A satellite's command radio has a rear-facing rod antenna for 487 MHz. Design the rod.

Its base is an insulator with a flat face 24 mm across and an M8 thread, 13 mm deep, in the middle. That thread is also the electrical contact. Take the insulator's face as the datum.

What it must do:
- Work as a quarter-wave rod, standing square to the face.
- Stay below 157 mm: a solar panel sweeps past the free end once, as it opens.
- Withstand 5 g along its length and 1.8 g across it, then years of sun and vacuum.
- Screw in by hand and seat firmly on the whole face.

Two are needed a year.

A quarter wave at 487 MHz is 300,000 ÷ 487 ÷ 4 = 154 mm in free space. A plain rod this thick resonates at about 0.94 of that, 0.94 × 154 = 145 mm, so the rod is turned 145 long. That is 12 under the limit. At 154 it would be at least 9 too long, and tune below 487 MHz.

The knob's capacitance calls for a shorter rod still. The knob is 21 high, 13 of it above the sloping underside, and its end is faced back, a little at a time, with the rim chamfered again after each cut, until the rod resonates at 487 MHz in its place on the antenna. A chamfer cut after that would raise the resonance again.

It is turned from aluminium 6061-T6, which conducts well and is light, between chuck and centre because the rod is slender. The rod is 12 across.

The foot is a disc of 24, 6 thick, which covers the insulator's whole face and keeps the rod square. Under it is an M8 stud 11 long, 2 short of the hole's floor, so the foot seats before the stud bottoms. A relief at the shoulder lets the thread run out.

The free end is a knob of 28 with a 45° underside and a chamfered rim.

The piece weighs about 70 g. At 1.8 g across, the relief, 6.25 thick, sees about 4.4 MPa.

CAD program (CadQuery, mm):

```python
"""Antenna feed."""

import cadquery as cq

PITCH = {3: 0.5, 4: 0.7, 5: 0.8, 6: 1, 8: 1.25, 10: 1.5, 12: 1.75, 16: 1.5, 20: 1.5, 24: 1.5, 32: 1.5}  # fine threads from M16 up
FEED_D, FEED_KNOB, FEED_HEAD, FEED_FOOT = 12, 28, 21, 6
FEED_L = 145  # 0.94 of the free quarter wave at 487 MHz; the knob's end is faced back to tune the rod
INSULATOR_D = 24


def turned(*points):
    """A round piece from its half section (radius, height)."""
    return cq.Workplane("XZ").polyline(points).close().revolve(360, (0, 0), (0, 1))


def stud_end(d, length):
    """The half section of a threaded stud under z = 0, from its chamfered tip to the relief at the shoulder."""
    r, pitch = d / 2, PITCH[d]
    return (r - 0.7 * pitch, -length), (r, 0.7 * pitch - length), (r, -2 * pitch), (r - 0.7 * pitch, -2 * pitch), (r - 0.7 * pitch, 0)


r, knob, neck = FEED_D / 2, FEED_KNOB / 2, FEED_L - FEED_HEAD
result = turned((0, -11), *stud_end(8, 11), (INSULATOR_D / 2, 0), (INSULATOR_D / 2, FEED_FOOT), (r, FEED_FOOT), (r, neck),
                (knob, neck + knob - r), (knob, FEED_L - 4), (knob - 4, FEED_L), (0, FEED_L))
```
